Upper half of a toy drone's rotor arm, closing over a motor and gear. Datum: rotor axis is z, the seam z 0, the arm runs to −x.

- Lower half: arm 10.6 wide to x −53.8; pod radius 10.25; four 1.4 × 5 screws from below at radius 12.3, at 45°, 135°, 225°, 315°. The halves must centre on each other.
- Motor: 8.5 × 20, axis on the seam, front face x −9.5, nose 3 across. It gets hot, and must not turn under 2.3 mN·m. Leads leave at its rear.
- Bush: 4 outside, z 6.6 to 8.6; 2 mm shaft. Lift of 0.5 N pushes it upward.
- Crown gear: radius 7.75 up to z 4.45; its hub, 4 across, up to z 5.8.
- Propeller hub: from z 10.
- Frame posts: 3.4 across, tops at z 2.5, x −50.8 and −45.5; 1.7 × 6 screws from above.
- Foam rests at z 5.3 inboard of x −42.
- 400,000 a year.

The shell must be light, survive crashes and grip a motor, so it is moulded in PP with 0.8 mm walls and drawn straight off the seam.

Two cradle ribs are bored 8.42 mm for the 8.5 mm can. Closing the halves squeezes it against turning, which takes only 2.3/4.25 = 0.5 N at its surface. A rib at each end stops it from sliding, with 0.25 mm to spare at the rear and an opening there for the leads.

The bush is pressed into a 3.96 mm seat from below. Lift therefore pushes it against the seat's floor and not out. The neck round it ends at z 9.5, clear of the propeller.

Small spigots on the four lugs centre the halves, and the lugs take the screw threads. At the root, sockets fit over the frame's posts, and the two screw heads sink 1.6 mm so that the foam can lie flat. The posts are so close that the bosses round their sockets merge into one.

Twelve holes and two slots along the arm, and six curved slots in the pod, let heat out.

CAD program (build123d, mm):

```python
"""Wing arm upper.

arm_shell also makes the lower half, and both halves of the drone's tail arm, which holds two motors with a bridge between them.
lift, the height of a motor's axis over the seam, is 0 here: what serves the tail arm, its bridge and the spine strip screwed to it is left out.
"""

import functools
import math
from build123d import *

WALL = 1
DRAFT = 1.0
PRESS = 0.04  # interference on the diameter, steel or bronze in plastic
LEAD_IN = 0.3
SMALL_PILOT = 1.1
SMALL_CLEAR = 1.6
PILOT = 1.3
CLEAR = 1.9
HEAD_ROOM = 3.6
BOSS_D = 3.8
TAIL_X = 292.5
STRIP_SCREWS = [(143, 0), (240, 0)]
MOTOR_D = 8.5
MOTOR_L = 20
MOTOR_NOSE_D = 3
MOTOR_X = -9.5
MOTOR_PLAY = 0.25
CRUSH = 0.08
BUSH_D = 4
BUSH_L = 2
INNER_BUSH_Z, OUTER_BUSH_Z = -4.1, 6.6
SHAFT_D = 2
ARM_HALF, ARM_CHAMFER, ARM_WALL = 5.3, 1.3, 0.8
BRIDGE_T = 1.2
WING_ARM_L = 53.8
WING_FIXINGS = (-50.8, -45.5)
POST_D, POST_PLAY, WELL_D, WELL_DEPTH, WELL_FLOOR, WELL_SKIRT = 3.4, 0.2, 5.6, 1.6, 1.2, 1.5
POD_R, POD_BAND, POD_SHOULDER_R, POD_SHOULDER_Z, NECK_R, NECK_Z = 10.25, 3.9, 6, 7.1, 3, 9.5
PAN_BAND, PAN_R = 3.2, 8.3  # the closed underside of a wing pod
LUG_R, LUG_ANGLES, LUG_D, LUG_H, FOOT_D, FOOT_H = 12.3, (45, 135, 225, 315), 3.5, 3.9, 4.1, 1.8
LUG_SPIGOT_D, LUG_SPIGOT_H = 2.4, 0.6
ARM_HOLES, ARM_HOLE_D, ARM_HOLE_Y = (-11.7, -14.4, -17.1, -31.5, -34.2, -36.9), 1.3, 1.9
ARM_SLOT_X, ARM_SLOT_L, ARM_SLOT_W = -23, 4.8, 1.6
CRADLES_X, CRADLE_T, RIB_T, LEAD_NOTCH_D = (-13.6, -27.6), 1.1, 1, 5.2
POD_SLOT, POD_SLOT_W, POD_SLOT_ANGLES = [(4.3, -14), (6.8, 4), (8.8, 12)], 1.1, range(-125, 126, 50)  # swirled vents: radius and angle of three points on each
LUG_RIB_T, SEAM_RIB_Y, SEAM_RIB_T, SEAM_RIB_R = 1, 1.3, 1.1, 10.9  # a rib over each lug, and two down the back of the tail pod
BRIDGE_RIBS = (-100, 0, 100)
BRIDGE_RIB_R = 8.3
PILOT_L = 5.5


def tan(degrees):
    return math.tan(math.radians(degrees))


def polar(radius, degrees):
    return radius * math.cos(math.radians(degrees)), radius * math.sin(math.radians(degrees))


def level(z):
    return lambda x: z


def outline(corners, height=level(0), inset=0):
    """A closed outline through corners (x, y, radius), counter-clockwise if it is set in, lifted to height(x)."""
    spots = []
    for k, (x, y, radius) in enumerate(corners):
        here = Vector(x, y)
        back, on = ((Vector(*corners[j % len(corners)][:2]) - here).normalized() for j in (k - 1, k + 1))
        bend = math.acos(back.dot(on)) / 2
        outside = 1 if on.cross(back).Z > 0 else -1
        here += (back + on).normalized() * (outside * inset / math.sin(bend))
        reach = max(radius - outside * inset, 0.2) / math.tan(bend) if radius else 0
        spots.append([Vector(p.X, p.Y, height(p.X)) for p in (here + back * reach, here + back * reach * 0.42, here + on * reach * 0.42, here + on * reach)])
    edges = []
    for k, corner in enumerate(spots):
        if corners[k][2]:
            edges.append(Edge.make_bezier(*corner))
        edges.append(Edge.make_line(corner[-1], spots[(k + 1) % len(spots)][0]))
    return Wire(edges)


def prism(corners, z0, z1, inset=0, draft=DRAFT):
    """A plan drawn from z0 to z1, narrowing by its draft."""
    return Solid.make_loft([outline(corners, level(z), inset + abs(z - z0) * tan(draft)) for z in (z0, z1)], ruled=True)


def block(x0, x1, y0, y1, z0, z1, draft=DRAFT, radius=0):
    """A rib or room from z0 to z1, narrowing by its draft."""
    (x0, x1), (y0, y1) = sorted((x0, x1)), sorted((y0, y1))
    return prism([(x0, y0, radius), (x1, y0, radius), (x1, y1, radius), (x0, y1, radius)], z0, z1, draft=draft)


def pins(places, d, z0, z1, draft=DRAFT):
    """Bosses or core pins of diameter d at z0, narrowing by their draft to z1."""
    planes = [Plane((x, y, z0), z_dir=(0, 0, z1 - z0)) for x, y in places]
    high = abs(z1 - z0)
    return [Solid.make_cone(d / 2, d / 2 - high * tan(draft), high, p) if draft else Solid.make_cylinder(d / 2, high, p) for p in planes]


def pilots(places, d, z0, z1, draft=0):
    """Holes from z0 to z1 with a lead-in at z0."""
    return pins(places, d, z0, z1, draft) + pins(places, d + 2 * LEAD_IN, z0, z0 + math.copysign(LEAD_IN, z1 - z0), 45)


def rib(edge, foot, thickness=WALL):
    """A straight, drafted rib that stands on z = foot; its free edge runs through the points (x, y, z)."""
    along = (Vector(*edge[-1][:2]) - Vector(*edge[0][:2])).normalized()
    across, sections = Vector(0, 0, 1).cross(along), []
    for k, (x, y, z) in enumerate(edge):
        lean = abs(z - foot) * tan(DRAFT)
        root, tip = Vector(x, y, foot), Vector(x, y, z) + along * lean * ((k == 0) - (k == len(edge) - 1))
        sections.append(Wire.make_polygon([root - across * thickness / 2, root + across * thickness / 2, tip + across * (thickness / 2 - lean), tip - across * (thickness / 2 - lean)]))
    return Solid.make_loft(sections, ruled=True)


def sides(places):
    return [(x, side * y) for x, y in places for side in (1, -1)]


def lug_places():
    return [polar(LUG_R, angle) for angle in LUG_ANGLES]


def well_seat(lift):
    """The height over an arm's seam at which the heads of its two screws bear."""
    return lift + ARM_HALF - WELL_DEPTH


def pod_profile(lift, tower, inset):
    """The pod's outline (radius, height) from the seam upward, set in by inset."""
    def side(z):
        return POD_R - inset - z * tan(DRAFT), z

    if not tower:
        return [side(0), side(PAN_BAND - 0.4 * inset), (PAN_R - 0.4 * inset, ARM_HALF - inset), (0, ARM_HALF - inset)]
    return [side(0), side(lift + POD_BAND - 0.5 * inset), (POD_SHOULDER_R - 0.3 * inset, lift + POD_SHOULDER_Z - inset), (0, lift + POD_SHOULDER_Z - inset)]


def arm_skin(length, lift, tower, inset):
    """Pod and arm as one solid, set in by inset; what is set in runs out of the root."""
    top, half, chamfer_w = lift + ARM_HALF - inset, ARM_HALF - inset, ARM_CHAMFER - 0.6 * inset
    narrow = half - (top - chamfer_w) * tan(DRAFT)
    right = [(half, 0), (narrow, top - chamfer_w), (narrow - chamfer_w, top)]
    with BuildPart() as skin:
        with BuildSketch(Plane.XZ):
            Polygon((0, 0), *pod_profile(lift, tower, inset), align=None)
        revolve(axis=Axis.Z)
        with BuildSketch(Plane.YZ.offset(-POD_SHOULDER_R)):
            Polygon(*right, *((-y, z) for y, z in right[::-1]), align=None)
        extrude(amount=POD_SHOULDER_R - length - bool(inset))
    return skin.part


def motor_notch(x0, x1, d, lift):
    """A seat along x, round at the top and open toward the seam."""
    with BuildPart() as notch:
        with BuildSketch(Plane.YZ.offset(x0)):
            with Locations((0, lift)):
                Circle(d / 2)
            Polygon((-d / 2, lift), (-d / 2 - (lift + 1) * tan(DRAFT), -1), (d / 2 + (lift + 1) * tan(DRAFT), -1), (d / 2, lift), align=None)
        extrude(amount=x1 - x0)
    return notch.part


def arm_shell(length, fixings, lift, tower, upper):
    """Half of an arm with its gear pod. tower: a rotor shaft leaves it. upper: it takes the threads of the lug screws and the heads of the arm screws."""
    ceiling = lift + ARM_HALF - ARM_WALL
    floor = BRIDGE_T / 2 if lift else 0  # ribs of the tail arm stop at the bridge
    motor_end = MOTOR_X - MOTOR_L - MOTOR_PLAY
    lugs, lug_d, lug_h = lug_places(), *((LUG_D, LUG_H) if upper else (FOOT_D, FOOT_H))
    posts, post_top = [(x, 0) for x in fixings], well_seat(lift) - WELL_FLOOR
    mid_wall = arm_skin(length, lift, tower, ARM_WALL / 2)

    def cross_rib(x, thickness, foot, notch_d):
        return (block(x, x + thickness, -ARM_HALF, ARM_HALF, ceiling + ARM_WALL, foot, 0.5) & mid_wall) - motor_notch(x - 1, x + 2, notch_d, lift)

    with BuildPart() as shell:
        add(arm_skin(length, lift, tower, 0))
        with BuildSketch():  # screw lugs
            for angle in LUG_ANGLES:
                with Locations(polar(LUG_R - 1.5, angle)):
                    SlotCenterToCenter(3, lug_d, rotation=angle)
        extrude(amount=lug_h, taper=DRAFT)
        shoulder = lift + POD_BAND
        if upper:
            with PolarLocations(0, len(LUG_ANGLES), LUG_ANGLES[0]):
                add(rib([(POD_R - 1.5, 0, shoulder + 1), (POD_R + 0.4, 0, shoulder + 0.7), (LUG_R - 0.8, 0, lug_h - 0.1)], lug_h - 0.5, LUG_RIB_T))
        if lift:
            add([rib([(POD_R - ARM_WALL, y, shoulder - 1), (SEAM_RIB_R, y, shoulder - 2)], 0, SEAM_RIB_T) for y in (SEAM_RIB_Y, -SEAM_RIB_Y)])
        add(arm_skin(length, lift, tower, ARM_WALL), mode=Mode.SUBTRACT)
        # cradles of the motor and the stops at its ends
        for x in CRADLES_X:
            add(cross_rib(x, CRADLE_T, lift, MOTOR_D - CRUSH))
        for x, d in ((MOTOR_X, MOTOR_NOSE_D + 0.3), (motor_end - RIB_T, LEAD_NOTCH_D)):
            add(cross_rib(x, RIB_T, floor, d))
        # seat of the bush
        if tower:
            mouth, seat = lift + OUTER_BUSH_Z, lift + OUTER_BUSH_Z + BUSH_L
            add(pins([(0, 0)], 2 * NECK_R, lift + POD_SHOULDER_Z - 0.1, lift + NECK_Z))
            add(pins([(0, 0)], BUSH_D + 0.6, mouth - 1, mouth, 0), mode=Mode.SUBTRACT)
        else:
            mouth, seat = -INNER_BUSH_Z - BUSH_L, -INNER_BUSH_Z
            add(pins([(0, 0)], 2 * NECK_R, ceiling + 0.1, mouth))
        add(pilots([(0, 0)], BUSH_D - PRESS, mouth, seat) + pins([(0, 0)], SHAFT_D + 0.5, seat, seat + 2, 0), mode=Mode.SUBTRACT)
        if lift:  # ribs that pinch the bridge
            for angle in BRIDGE_RIBS:
                add(Rot(0, 0, angle) * block(BRIDGE_RIB_R, POD_R - ARM_WALL / 2, -0.55, 0.55, lift + POD_BAND + 0.2, floor, 0.5))
        if lift and upper:  # boss of the spine strip's rear screw
            strip_screw = [(STRIP_SCREWS[1][0] - TAIL_X, 0)]
            add(pins(strip_screw, BOSS_D, ceiling + 0.1, lift + ARM_HALF - PILOT_L))
            add(pilots(strip_screw, PILOT, lift + ARM_HALF, 0), mode=Mode.SUBTRACT)
        # spigots on the upper lugs centre the shells on each other
        if upper:
            add(pins(lugs, LUG_SPIGOT_D, 0, -LUG_SPIGOT_H, 10))
            add(pins(lugs, SMALL_PILOT, -LUG_SPIGOT_H, lug_h, 0), mode=Mode.SUBTRACT)
        else:
            add(pins(lugs, LUG_SPIGOT_D + 0.1, 0, LUG_SPIGOT_H + 0.1, 10) + pins(lugs, SMALL_CLEAR, 0, lug_h, 0), mode=Mode.SUBTRACT)
        # the chassis' posts pass through the lower shell into sockets under the wells of the upper one
        if upper:
            with BuildSketch(Plane.XY.offset(ceiling + 0.1)):
                if fixings[1] - fixings[0] < WELL_D + ARM_WALL:
                    with Locations((sum(fixings) / 2, 0)):
                        SlotCenterToCenter(fixings[1] - fixings[0], WELL_D)
                else:
                    with Locations(*posts):
                        Circle(WELL_D / 2)
            extrude(amount=post_top - WELL_SKIRT - ceiling - 0.1, taper=DRAFT)
            add(pins(posts, HEAD_ROOM, well_seat(lift), ceiling + ARM_WALL, -DRAFT) + pins(posts, CLEAR, post_top, ceiling, 0), mode=Mode.SUBTRACT)
            add(pilots(posts, POST_D + POST_PLAY, post_top - WELL_SKIRT, post_top, DRAFT), mode=Mode.SUBTRACT)
        else:
            foot_d = POST_D + 2 * (post_top + ceiling + ARM_WALL) * tan(DRAFT)
            add(pilots(posts, foot_d + POST_PLAY, ceiling + ARM_WALL, ceiling), mode=Mode.SUBTRACT)
        # cooling holes and vents
        with BuildSketch(Plane.XY.offset(ceiling - 0.3)):
            with Locations(*sides([(x, ARM_HOLE_Y) for x in ARM_HOLES])):
                Circle(ARM_HOLE_D / 2)
            with Locations(*sides([(ARM_SLOT_X, ARM_HOLE_Y)])):
                SlotOverall(ARM_SLOT_L, ARM_SLOT_W)
        extrude(amount=2, mode=Mode.SUBTRACT)
        if tower:
            with BuildSketch(Plane.XY.offset(lift + POD_BAND - 0.5)):
                for angle in POD_SLOT_ANGLES:
                    SlotArc(Edge.make_three_point_arc(*(polar(r, angle + turn) for r, turn in POD_SLOT)), POD_SLOT_W)
            extrude(amount=5, mode=Mode.SUBTRACT)
    return shell.part


@functools.cache
def make_wing_arm_upper():
    return arm_shell(WING_ARM_L, WING_FIXINGS, 0, True, True)


result = make_wing_arm_upper()
```
